In a robot's wrist, this shaft takes a belt pulley's turning to the wave generator of a reducer, at up to 6500 rpm and 0.5 N·m, with a sideways belt pull of about 100 N. Measured along the axis from the reducer's inner rim face, a 6 × 13 × 5 bearing sits at 0 to 5 mm, the wave generator at 7 to 15.5 with an 8 mm bore that has a flat 3.5 mm from the axis, an 8 × 16 × 5 bearing at 21.3 to 26.3, and a pulley with an 8 mm bore and a 2 mm keyway centred at 33; a cover leaves 40 mm in all. The wave generator pushes one way when driving and the other when braking, and 300 shafts a year are needed.

Thrust that reverses decides the shape: the wave generator must be held from both sides. A 10 mm collar stops it at 15.5 mm, and an 8 × 0.8 circlip to DIN 471 at 7 mm, in a groove of 7.6 mm diameter. The collar runs on to 21.3 mm, where it also locates the larger bearing.

The shaft is turned from C45 and its seats are ground: 6.005 and 8.005 mm for the bearings, and 8.01 mm for the wave generator. Beyond the second bearing it drops to 7.98 mm, so that the pulley slides on.

A milled flat turns the wave generator. The pulley has a 2 × 2 × 8 key, pressed at 125 N / (6 × 0.8) = 26 MPa.

Belt pull bends the shaft over 9.2 mm: 100 × 9.2 / 50 = 18 MPa, which is low. The shaft ends at 39 mm, under the cover.

CAD program (CadQuery, mm):

```python
"""J5 shaft."""

import cadquery as cq

TINE_OUT = 46
LEAD_IN = 0.4

R5_LENGTH = 18.5
R5_SHAFT = 8
R5_CAM = (7, 15.5)
SLIP = 0.02  # play of the pulley on its seat, off the shaft
TIGHT = 0.01  # interference of a wave generator on its ground seat
SNUG = 0.005  # interference of a ball bearing on its journal, ground to k5

J5_SPLINE_Y = -40.5
J5_BELT_Y = -55
CARRIER_T = 3.5
J5_BRIM_Y = J5_SPLINE_Y + R5_LENGTH

B688_D, B688_WIDTH = 8, 5
B686_D, B686_WIDTH = 6, 5

# DIN 6885 A
KEY_WIDTH, KEY_LENGTH, KEY_DEPTH = 2, 8, 1.2
KEY_Z = J5_BRIM_Y - J5_BELT_Y

# DIN 471; z is the face of the hub
CIRCLIP_GROOVE_D, CIRCLIP_GROOVE_W = 7.6, 0.9
CIRCLIP_Z = R5_CAM[0]

J5_SHAFT_END = 39
J5_FLAT = 3.5
J5_TAIL_Z = 0
CARRIER_FACE = J5_BRIM_Y + TINE_OUT
CARRIER_FLOOR = CARRIER_FACE + CARRIER_T - 1.2
J5_HEAD_Z, J5_NECK_Z = CARRIER_FLOOR - B688_WIDTH, J5_TAIL_Z + B686_WIDTH

tail_r = (B686_D + SNUG) / 2
cam_r = (R5_SHAFT + TIGHT) / 2
head_r = 10 / 2
journal_r = (B688_D + SNUG) / 2
pulley_r = (B688_D - SLIP) / 2

# (r, z) outline, with the outside corners chamfered
J5_SHAFT = [
    (0, J5_TAIL_Z),
    (tail_r - LEAD_IN, J5_TAIL_Z),
    (tail_r, J5_TAIL_Z + LEAD_IN),
    (tail_r, J5_NECK_Z),
    (cam_r - LEAD_IN, J5_NECK_Z),
    (cam_r, J5_NECK_Z + LEAD_IN),
    (cam_r, R5_CAM[1]),
    (head_r - LEAD_IN, R5_CAM[1]),
    (head_r, R5_CAM[1] + LEAD_IN),
    (head_r, J5_HEAD_Z - LEAD_IN),
    (head_r - LEAD_IN, J5_HEAD_Z),
    (journal_r, J5_HEAD_Z),
    (journal_r, CARRIER_FLOOR),
    (pulley_r, CARRIER_FLOOR + 1),
    (pulley_r, J5_SHAFT_END - LEAD_IN),
    (pulley_r - LEAD_IN, J5_SHAFT_END),
    (0, J5_SHAFT_END),
]

shaft = cq.Workplane("XZ").polyline(J5_SHAFT).close().revolve(360, (0, 0), (0, 1))

# flat of the wave generator
flat = (
    cq.Workplane("YZ", origin=(J5_FLAT, 0, R5_CAM[1] - 6))
    .rect(20, 12)
    .extrude(R5_SHAFT / 2 - J5_FLAT + 0.5)
)

keyseat = (
    cq.Workplane("YZ", origin=(B688_D / 2 - KEY_DEPTH, 0, KEY_Z))
    .slot2D(KEY_LENGTH, KEY_WIDTH, 90)
    .extrude(KEY_DEPTH + 0.5)
)

circlip_groove = (
    cq.Workplane("XY", origin=(0, 0, CIRCLIP_Z - CIRCLIP_GROOVE_W))
    .circle((R5_SHAFT + 1) / 2)
    .circle(CIRCLIP_GROOVE_D / 2)
    .extrude(CIRCLIP_GROOVE_W)
)

result = shaft.cut(flat).cut(keyseat).cut(circlip_groove)
```
